The body of a toggle clamp guides a vertical 18.9 mm shaft and carries its lever. Sizes are from the lever's pivot, which lies on the shaft's axis. Behind, at 56 mm, is a flat steel face with M8 threads 17.5 mm either side, 46 and 100 mm down; panel legs leave 58 mm of width. The lever's fork is 10.3 mm wide and turns on a 10 mm pin. Its crank pin, at 26 mm, must stop 4° past dead centre at both ends: shut against the crank's eye, 11 mm in radius; open against the lever's underside, 13.5 mm along from the crank pin and 9.5 mm below the lever's axis, which then rises 18° to the rear. Link ends come down to 96 mm; the heater's cover, on the shaft's lower end, comes up to 166 mm. A switch with two M3 screws 13 mm apart senses the shut crank; its lead goes back 73 mm down, 17.5 mm to the right. The pivot is pushed up with 2.5 kN. 1,000 a year.

Pivot, guide, stops and flange must keep their places to each other, so one ductile-iron sand casting carries them all. It parts on its middle plane with 1.5° draft.

A 13 mm web joins the parts. The lug is milled to 10 mm for the fork. The pivot force bends the web under the lug: 2,500 N x 21 mm on a sloping 17.6 x 13 mm section is 78 MPa, plus 10 MPa direct. An R6 fillet eases this corner, the weakest place.

The guide is 52 mm long, 2.7 shaft diameters, and starts 110 mm down, 14 mm below the links. Its outside is 32 mm, tapering to 26 mm at the tip.

The flange is 57 x 80 mm. Its back is milled flat, and 21 mm seats are cut for the screws. The shut stop is a milled pad 12.8 mm behind the shaft's axis; the open stop is a cast horn with a 4 mm radius. Two blind M3 threads take the switch, and a 9 mm hole its lead.

The model, in FreeCAD:

```python
"""Clamp body."""

import FreeCAD as App
import Part
from FreeCAD import Vector
from math import cos, degrees, radians, sin, tan

CLEAR = {3: 3.4, 4: 4.5, 5: 5.5, 6: 6.6, 8: 9, 10: 11, 12: 13}  # clearance holes
PITCH = {3: 0.5, 4: 0.7, 5: 0.8, 6: 1, 8: 1.25, 10: 1.5, 12: 1.75, 16: 2}


def polar(r, angle):
    return r * cos(radians(angle)), r * sin(radians(angle))


REACH = 258  # from the press's post to the shaft's axis; FACE_X is from the same post to the steel face
BUSH_D = 9
FACE_X = 202
THROW = 26
PAST = 4
PIN_D = 10
EYE_R = 11
ARM_DEPTH = 19
STEM_ANGLE = 18
WEB_T = 13
LUG_T = 10
LUG_R = 10
DRAFT = 1.5
HORN_R, HORN_AT = 4, 13.5
FLANGE_X, FLANGE_T, FLANGE_W, FLANGE_ZS, STOCK = FACE_X - REACH, 10, 57, (-113, -33), 2.5
BOLT_Y, BOLT_ZS, SEAT_D = 17.5, (-100, -46), 21
GUIDE_D, GUIDE_TIP, GUIDE_ZS = 32, 26, (-162, -110)
CLOSURE_X = -20
CLOSURE_SIZE = (10, 5.3, 18.5)
CLOSURE_SPAN = 13
CLOSURE_SCREW, CLOSURE_LEAD = 10, (BOLT_Y, sum(BOLT_ZS) / 2)  # its lead passes between the bolts
CRANK_PIN = polar(THROW, 90 + PAST)
SHUT_X = CRANK_PIN[0] - EYE_R  # the pad that the shut lever meets
NECK_X, NECK_R = SHUT_X - 1, 6  # the fillet under the lug, where the pressing force bends the web
BOLTS = [(side * BOLT_Y, z) for side in (-1, 1) for z in BOLT_ZS]
CLOSURE_ZS = [side * CLOSURE_SPAN / 2 - CRANK_PIN[1] for side in (-1, 1)]
SHAFT_D = 19


def rounded(*corners):
    """The edges on y = 0 through corners (x, z, radius); the radius may be left off."""
    points = [Vector(c[0], 0, c[1]) for c in corners]
    edges = []
    start = points[0]
    for i in range(1, len(points) - 1):
        point = points[i]
        if len(corners[i]) > 2:
            r = corners[i][2]
            back = (points[i - 1] - point).normalize()
            ahead = (points[i + 1] - point).normalize()
            half = back.getAngle(ahead) / 2
            first = point + back * (r / tan(half))
            last = point + ahead * (r / tan(half))
            middle = point + (back + ahead).normalize() * (r / sin(half) - r)
            edges.append(Part.LineSegment(start, first).toShape())
            edges.append(Part.Arc(first, middle, last).toShape())
            start = last
        else:
            edges.append(Part.LineSegment(start, point).toShape())
            start = point
    edges.append(Part.LineSegment(start, points[-1]).toShape())
    return edges


def drafted(edges, width):
    """The solid within a counterclockwise loop of edges on y = 0, drafted to both sides."""
    inset = width / 2 * tan(radians(DRAFT))

    def inward(edge, parameter):
        return edge.tangentAt(parameter).cross(Vector(0, 1, 0))

    starts = [e.valueAt(e.FirstParameter) for e in edges]
    shifts = []
    for i, edge in enumerate(edges):
        before = inward(edges[i - 1], edges[i - 1].LastParameter)
        after = inward(edge, edge.FirstParameter)
        shifts.append((before + after) * (inset / (1 + before.dot(after))))

    faces = []
    for side in (-1, 1):
        lift = Vector(0, side * width / 2, 0)
        rim = [p + shift + lift for p, shift in zip(starts, shifts)]
        rim_edges = []
        for i, edge in enumerate(edges):
            j = (i + 1) % len(edges)
            if isinstance(edge.Curve, Part.Circle):
                middle = (edge.FirstParameter + edge.LastParameter) / 2
                top = edge.valueAt(middle) + inward(edge, middle) * inset + lift
                rim_edges.append(Part.Arc(rim[i], top, rim[j]).toShape())
                flank = Part.LineSegment(starts[i], rim[i]).toShape()
                sweep = degrees(edge.LastParameter - edge.FirstParameter)
                faces.append(flank.revolve(edge.Curve.Center, edge.Curve.Axis, sweep))
            else:
                rim_edges.append(Part.LineSegment(rim[i], rim[j]).toShape())
                faces.append(Part.Face(Part.makePolygon([starts[i], starts[j], rim[j], rim[i], starts[i]])))
        faces.append(Part.Face(Part.Wire(rim_edges)))
    return Part.Solid(Part.Shell(faces))


def tap_depths(d, length):
    """Tapped and drilled depth for a screw that enters by length."""
    return length + 1.5 * PITCH[d], length + 3 * PITCH[d] + 0.4 * d


def tapped(d, deep, drilled):
    """The room of a blind tapped hole, down from z = 0."""
    core = (d - PITCH[d]) / 2
    profile = rounded(
        (0, 0), (d / 2, 0), (d / 2, -deep), (core, -deep), (core, -drilled + 0.6 * core), (0, -drilled), (0, 0)
    )
    return Part.Face(Part.Wire(profile)).revolve(Vector(0, 0, 0), Vector(0, 0, 1), 360)


def make_clamp_casting():
    """The body as cast, parted on y = 0."""
    horn = (
        Vector(*CRANK_PIN)
        + Vector(*polar(HORN_AT, 180 - STEM_ANGLE))
        + Vector(*polar(ARM_DEPTH / 2 + HORN_R, 270 - STEM_ANGLE))
    )
    (low, high), (tip, top), pad = FLANGE_ZS, GUIDE_ZS, -CRANK_PIN[1]
    root, front = FLANGE_X + 4, horn.x + HORN_R

    lug_end = Part.Arc(Vector(0, 0, -LUG_R), Vector(LUG_R, 0, 0), Vector(0, 0, LUG_R)).toShape()
    horn_end = Part.Arc(
        Vector(front, 0, horn.y), Vector(horn.x, 0, horn.y + HORN_R), Vector(horn.x - HORN_R, 0, horn.y)
    ).toShape()
    outline = (
        rounded((root, low + 1), (-37, low + 1, 4), (-26, tip + 16, 30), (-10, tip + 2), (0, tip + 2), (0, top - 20), (front, top - 20), (front, pad - 11, 3),
                (SHUT_X + 1.5, pad - 7, 3), (SHUT_X + 1.5, pad + 4, 3), (NECK_X, pad + 8, 4), (NECK_X, -LUG_R, NECK_R), (0, -LUG_R))
        + [lug_end]
        + rounded((0, LUG_R), (front, LUG_R, 2), (front, horn.y))
        + [horn_end]
        + rounded((horn.x - HORN_R, horn.y), (horn.x - HORN_R, 6, 15), (-39, -24, 15), (root, high - 1), (root, low + 1))
    )
    web = drafted(outline, WEB_T)

    # the web's shoulder runs into the guide and meets the web's front in a sharp corner
    shoulder = drafted(
        rounded((-20, top - 30), (0, top - 30), (0, top - 5), (-20, top - 5), (-20, top - 30)), WEB_T
    )

    face, back = FLANGE_X - STOCK, FLANGE_X + FLANGE_T + STOCK
    plate = rounded((face, low), (back, low, 2), (back, high, 2), (face, high), (face, low))
    flange = drafted(plate, FLANGE_W)

    barrel = rounded((0, tip - 0.5), (GUIDE_TIP / 2, tip, 1.5), (GUIDE_D / 2, tip + 16, 30), (GUIDE_D / 2, top, 3), (0, top + 0.5), (0, tip - 0.5))
    guide = Part.Face(Part.Wire(barrel)).revolve(Vector(0, 0, 0), Vector(0, 0, 1), 360)

    casting = web.fuse(shoulder).removeSplitter().fuse(flange).removeSplitter()
    roots = [
        e
        for e in casting.Edges
        if e.Length > FLANGE_W and abs(abs(e.CenterOfMass.y) - WEB_T / 2) < 0.1 and e.CenterOfMass.x < -40
    ]
    return casting.makeFillet(3, roots).fuse(guide).removeSplitter()


CLOSURE_TAP = tap_depths(3, CLOSURE_SCREW - CLOSURE_SIZE[1])

# stock on the flange's face
flange_h = FLANGE_ZS[1] - FLANGE_ZS[0]
stock = Part.makeBox(
    2 * STOCK, 2 * FLANGE_W, 2 * flange_h, Vector(FLANGE_X - 2 * STOCK, -FLANGE_W, sum(FLANGE_ZS) / 2 - flange_h)
)
# flanks of the lug
flanks = [
    Part.makeBox(3 * LUG_R, WEB_T, 3 * THROW, Vector(SHUT_X, y, -1.5 * THROW))
    for y in (-LUG_T / 2 - WEB_T, LUG_T / 2)
]
# stop pad
stop = Part.makeBox(LUG_R, WEB_T, THROW, Vector(SHUT_X, -WEB_T / 2, -CRANK_PIN[1] - THROW / 2))

body = make_clamp_casting().cut(stock)
for flank in flanks:
    body = body.cut(flank)
body = body.cut(stop).removeSplitter()

seat_x = FLANGE_X + FLANGE_T + 6
inward_x = Vector(-1, 0, 0)
for y, z in BOLTS:
    body = body.cut(Part.makeCylinder(CLEAR[8] / 2, 20, Vector(seat_x, y, z), inward_x))
    body = body.cut(Part.makeCylinder(SEAT_D / 2, 6, Vector(seat_x, y, z), inward_x))
body = body.cut(Part.makeCylinder(BUSH_D / 2, 2 * FLANGE_T, Vector(seat_x, *CLOSURE_LEAD), inward_x))

closure_tap = tapped(3, *CLOSURE_TAP)
closure_tap.rotate(Vector(0, 0, 0), Vector(1, 0, 0), -90)
for z in CLOSURE_ZS:
    body = body.cut(closure_tap.translated(Vector(CLOSURE_X, WEB_T / 2, z)))

body = body.cut(Part.makeCylinder(PIN_D / 2, 2 * WEB_T, Vector(0, -WEB_T, 0), Vector(0, 1, 0)))

shaft = Part.makeCylinder(SHAFT_D / 2, 60, Vector(0, 0, GUIDE_ZS[1] + 1), Vector(0, 0, -1))
result = body.cut(shaft).removeSplitter()
Part.show(result)
```
